- Front panel and handle of a coffee machine's grounds bin. It also carries a folding cup shelf.
- Datum: x from the middle, y back from the cabinet's front edge, z from the counter.
- Room: 350 mm wide, between the tray at z 45 and the door at z 255. The door's face is at y −47.5 there.
- Bin: front wall at y 0, 313 mm wide, z 45 to 135.
- The panel pulls forward past a fixed spout, 88 mm wide, whose lowest point is z 211.
- Shelf: 84 mm wide (89 mm over its tabs), 9 mm thick, 90.5 mm tall above its pivot at y −36.5, z 102.5. Its 2 mm pins stick out 4 mm each side. Lowered, its two heels (x 32 to 39) reach 12.5 mm behind the pivot and must be stopped level.
- The folded shelf has a magnet 88.5 mm above the pivot.
- A reed switch at x 120, y 16, z 240 must sense the panel.
- Load: a 0.5 kg cup, 55 mm in front of the pivot. Wet; 4,000 a year.

Handle, shelf hinge and visible face can be one ABS moulding with 2.5 mm walls, up to 3.5 mm on the handle's sloping sides. The face leans forward to meet the door's, and ends 1.5 mm below it.

A notch 92 mm wide from z 208 lets the panel pass the spout with nearly 2 mm each side and nearly 3 mm below. Two hollow wings beside it stand over 20 mm proud as grips.

The shelf folds into a recess 96 mm wide. Cheeks 4 mm thick hold its pins in 2.3 mm holes. The heels swing through two windows and stop under their top edges. The cup's 5 N × 55 mm over a 5.5 mm lever puts 25 N on each heel.

A magnet behind the recess holds the shelf up, against a rib 1 mm high. Another sits on a post at x 120, in line with the reed switch. Four cored bosses reach back to the bin's wall for screws. Two mould pins form the hinge holes.

The model, in FreeCAD:

```python
"""Bin front."""

from math import radians, tan
import FreeCAD as App
import Part
from FreeCAD import Vector

W = 350
THIN = 2.5
DRAFT = 1
DEEP = 0.55
GAP = 1
BIN_REED = (120, 240)
MAGNET_Y = -7
SHROUD_X = 44
SPOUT_Z = 214
BIN_FACE = [(-27, 47), (-43.5, 231), (-47.5, 253.5)]
WING = [(99, -46), (80, -54), (71, -65), (48, -69)]
RECESS_X, RECESS_Y, COLUMN_X, COLUMN_Y = 47.5, -31, 44, -41
BIN_TOP = 135
BIN_SCREWS = [(s * 110, z) for s in (-1, 1) for z in (75, 120)]
PIVOT = (0, -36.5, 102.5)
SHELF_X = 42
SHELF_H = 90.5
SHELF_T = 9
KNUCKLE = SHELF_T / 2
PIN_D = 2
HEEL_X, HEEL_L = (32, 39), 12.5  # stop the lowered shelf
CATCH_Z = SHELF_H - 2  # magnets keep the shelf folded up
PILOT = {3.9: 3.1, 2.9: 2.3}


def prism(points, direction):
    points = [Vector(*p) for p in points]
    return Part.Face(Part.makePolygon(points + points[:1])).extrude(Vector(*direction))


def wedge(start, end, u0, u1, v0, v1, du, dv):
    """A block along Y, its sides moved in by du and dv at the end."""
    near = (start, u0, u1, v0, v1)
    far = (end, u0 + du, u1 - du, v0 + dv, v1 - dv)
    (ya, xa0, xa1, za0, za1), (yb, xb0, xb1, zb0, zb1) = sorted((near, far))
    return Part.makeWedge(xa0, ya, za0, zb0, xb0, xa1, yb, za1, zb1, xb1)


def disc_pad(start, end, d, place):
    """Extrudes an XZ disc along Y, narrowing toward the end."""
    x, z = place
    length = abs(end - start)
    return Part.makeCone(d / 2, d / 2 - rise(length), length, Vector(x, start, z), Vector(0, end - start, 0))


def pad(start, end, u0, u1, v0, v1, r=0, draft=DEEP):
    """Extrudes an XZ rectangle along Y, narrowing toward the end."""
    u0, u1 = sorted((u0, u1))
    inward = rise(abs(end - start), draft)
    if not r:
        return wedge(start, end, u0, u1, v0, v1, inward, inward)
    wide = wedge(start, end, u0, u1, v0 + r, v1 - r, inward, 0)
    tall = wedge(start, end, u0 + r, u1 - r, v0, v1, 0, inward)
    corners = [disc_pad(start, end, 2 * r, (u, v)) for u in (u0 + r, u1 - r) for v in (v0 + r, v1 - r)]
    return wide.multiFuse([tall, *corners]).removeSplitter()


def add_boss(body, root, tip, place, floor, screw=3.9):
    """A screw boss, cored from the tip down to the floor."""
    body = body.fuse(disc_pad(root, tip, 2 * screw + 0.2 + abs(tip - root) * 0.02, place))
    return body.cut(disc_pad(tip, floor, PILOT[screw], place))


def add_magnet_post(body, root, place):
    body = body.fuse(disc_pad(root, MAGNET_Y, 12.5, place))
    return body.cut(disc_pad(MAGNET_Y, root + 1, 8, place))


def rise(length, draft=DEEP):
    return length * tan(radians(draft))


def bin_face(z):
    (y0, z0), (y1, z1) = BIN_FACE[:2]
    return y0 + (y1 - y0) * (z - z0) / (z1 - z0)


def bin_wall(z):
    return rise(BIN_TOP - z)


def bin_front_body(inset=0):
    low, top = BIN_FACE[0][1], BIN_FACE[2][1]
    half = [(x - inset * (x > 60), y + inset) for x, y in WING]
    outline = [*half, *[(-x, y) for x, y in half[::-1]], (-half[0][0], -35), (half[0][0], -35)]
    wings = prism([(x, y, 200) for x, y in outline], (0, 0, 70))
    wings = wings.common(pad(-35, -75, -W, W, BIN_FACE[1][1] + inset, 280, draft=DRAFT))

    profile = [(0, low), *[(y + inset, z) for y, z in BIN_FACE], (0, top)]
    front = prism([(-W, y, z) for y, z in profile], (2 * W, 0, 0))
    front = front.fuse(wings)
    front = front.cut(pad(-75, RECESS_Y + inset, -RECESS_X - inset - 0.4, RECESS_X + inset + 0.4, PIVOT[2] - KNUCKLE - 1 - inset, 280))
    front = front.fuse(pad(-20, COLUMN_Y + inset, inset - COLUMN_X, COLUMN_X - inset, 30, PIVOT[2] - KNUCKLE - 0.2 - inset))
    front = front.common(pad(-GAP, -75, inset - W / 2, W / 2 - inset, low + inset, top - inset))
    return front.removeSplitter()


def bin_notches():
    """For the spout, and for the heels of the shelf."""
    notches = pad(-GAP, RECESS_Y - 1, -SHROUD_X - 2, SHROUD_X + 2, SPOUT_Z - 6, 280, 4)
    for s in (-1, 1):
        heel = pad(
            RECESS_Y + THIN + 0.5, PIVOT[1],
            s * (HEEL_X[0] - 0.6), s * (HEEL_X[1] + 0.6),
            PIVOT[2] - HEEL_L - 2, PIVOT[2] + KNUCKLE + 0.03,
        )
        notches = notches.fuse(heel)
    return notches


body = bin_front_body().cut(bin_front_body(THIN)).cut(bin_notches())
body = add_magnet_post(body, -43.8, BIN_REED)
for x, z in BIN_SCREWS:
    body = add_boss(body, bin_face(z) + 1.5, bin_wall(z) - 0.04, (x, z), floor=bin_face(z) + 3)
for s in (-1, 1):
    knuckle = pad(
        RECESS_Y + 1, COLUMN_Y - 1.5,
        s * (SHELF_X + 0.3), s * (SHELF_X + 4.3),
        PIVOT[2] - 6, PIVOT[2] + KNUCKLE, 1,
    )
    body = body.fuse(knuckle)
body = body.cut(Part.makeCylinder((PIN_D + 0.3) / 2, 2 * (SHELF_X + 5), Vector(-SHELF_X - 5, PIVOT[1], PIVOT[2]), Vector(1, 0, 0)))
body = body.fuse(pad(RECESS_Y, PIVOT[1] + KNUCKLE, -15, 15, PIVOT[2] + CATCH_Z - 1, PIVOT[2] + CATCH_Z + 1, draft=0))  # the shelf leans here

result = body.removeSplitter()
Part.show(result)
```
